Job: line the bottom and back of the slot through which a delivery robot's laser scanner looks out, so that no one sees or reaches the electronics. Datum: the deck's top; x runs from the drive axle toward the tail.

The scanner stands on the deck at x = −170. Its base is 56 mm square and 21 mm high, and its beam is 30 mm up. It must see 240 degrees, centred on the nose. The outer shell, 3 mm thick, is open from 16 to 44 mm up, round the nose and back to x = −47 on each side; its outline is 460 × 420 mm with 70 mm corners, and its ends are bowed to a radius of 2,000 mm. The slot's ceiling is at 44 mm. Behind lie a circuit board from x = −113 and two 16 mm posts at x = −42, 178 mm to each side. Two M6 deck screws at x = −84, 168 mm to each side, must stay reachable. The deck may be drilled. Dust and wiping only. 1,000 a year.

The part is a shallow tray with a back wall. I mould it in dark ABS, so the slot reads as a shadow.

Its 2.5 mm floor has its top at 16 mm, level with the shell's opening and 14 mm under the beam. A 58 mm square hole leaves 1 mm round the scanner's base. The back wall runs straight across at x = −130, ahead of the circuit board. It then slants back on each side to x = −45 at the shell. Seen from the scanner that end lies 121 degrees from the nose, so the view is just over 240 degrees, and the posts stay hidden behind the wall. The wall stops 0.3 mm under the ceiling and its faces lean by up to one degree for the mould.

Four bosses stand on the deck and take thread-forming screws from below, so no head shows in the slot. Two 12 mm holes let a driver reach the M6 screws.

CAD program (CadQuery, mm):

```python
"""Slot floor. Here z runs up from the ground, and the deck's top lies at z = 188.96."""

import math
import cadquery as cq

SIDES = (-1, 1)


def pairs(*points):
    """Each point on the left and on the right."""
    return [(x, side * y) for side in SIDES for x, y in points]


def polar(radius, angle, centre=(0, 0)):
    return (centre[0] + radius * math.cos(math.radians(angle)), centre[1] + radius * math.sin(math.radians(angle)))


PLATE = 3.04
SKIN = 3
WALL = 2.5
DRAFT = 1
GAP = 0.3
PILOT, BOSS = 2.8, 7  # for 3.5 thread-forming screws
LENGTH, CORNER = 460, 70
WIDTH, BOW = 420, 2000
CORNER_Y = WIDTH / 2 - CORNER
BOW_X = LENGTH / 2 - BOW
BOW_ANGLE = math.degrees(math.asin(CORNER_Y / (BOW - CORNER)))
CORNER_X = polar(BOW - CORNER, BOW_ANGLE, (BOW_X, 0))[0]
FLOOR_Z = 275
SLOT_POST = 83
DECK_Z = FLOOR_Z - PLATE - SLOT_POST
SLOT_Z = 205
SLOT_TOP = 233
DECK_POSTS = pairs((-84, 168))
LIDAR_X = -170
LIDAR = (56, 56, 21)
VEE = ((-130, 55), (-45, 208))  # back wall of the lidar slot, for a fan of 240 degrees
SLOT_FLOOR_SCREWS = pairs((-200, 90), (-110, 170))


def plan(inset=0):
    """The robot's outline from above."""
    r, x, y = CORNER - inset, LENGTH / 2 - inset, WIDTH / 2 - inset
    (mid_x, mid_y), (tip_x, tip_y) = [polar(r, a, (CORNER_X, CORNER_Y)) for a in (45, BOW_ANGLE)]
    return (
        cq.Workplane("XY")
        .moveTo(tip_x, -tip_y)
        .threePointArc((x, 0), (tip_x, tip_y))
        .threePointArc((mid_x, mid_y), (CORNER_X, y))
        .lineTo(-CORNER_X, y)
        .threePointArc((-mid_x, mid_y), (-tip_x, tip_y))
        .threePointArc((-x, 0), (-tip_x, -tip_y))
        .threePointArc((-mid_x, -mid_y), (-CORNER_X, -y))
        .lineTo(CORNER_X, -y)
        .threePointArc((mid_x, -mid_y), (tip_x, -tip_y))
        .close()
        .val()
    )


def stack(shape, *rows):
    """A solid with straight walls through shape(value) at each (z, value)."""
    return cq.Solid.makeLoft([shape(value).moved(cq.Location((0, 0, z))) for z, value in rows], True)


def lidar_fan(back=0):
    """What lies ahead of the slot's back wall, shifted back by that much."""
    (x0, y0), (x1, y1) = VEE
    half = [(x0 + back, y0), (x1 + back, y1), (x1 + back, WIDTH), (-LENGTH, WIDTH)]
    points = half + [(x, -y) for x, y in half[::-1]]
    return cq.Wire.makePolygon([cq.Vector(x, y, 0) for x, y in points], close=True)


low, fit = SLOT_Z - WALL, SKIN + GAP

lidar_opening = (
    cq.Workplane("XY", origin=(LIDAR_X, 0, low))
    .rect(LIDAR[0] + 2, LIDAR[1] + 2)
    .extrude(WALL)
    .edges("|Z")
    .fillet(7)
)
driver_holes = cq.Workplane("XY", origin=(0, 0, low)).pushPoints(DECK_POSTS).circle(12 / 2).extrude(WALL)

screws = cq.Workplane("XY", origin=(0, 0, DECK_Z)).pushPoints(SLOT_FLOOR_SCREWS)
bosses = screws.circle(BOSS / 2).extrude(low - DECK_Z + GAP, taper=-DRAFT)
pilots = (
    cq.Workplane("XY", origin=(0, 0, DECK_Z))
    .pushPoints(SLOT_FLOOR_SCREWS)
    .circle(PILOT / 2)
    .extrude(low - DECK_Z, taper=DRAFT / 2)
)

result = (
    cq.Workplane(obj=stack(lidar_fan, (low, SKIN), (SLOT_TOP - GAP, SKIN - 0.5)))
    .cut(stack(lidar_fan, (SLOT_Z, 0), (SLOT_TOP, 0.5)))
    .intersect(stack(plan, (low, fit), (SLOT_TOP, fit + 0.5)))
    .cut(lidar_opening)
    .cut(driver_holes)  # for the driver
    .union(bosses)
    .cut(pilots)
)
```
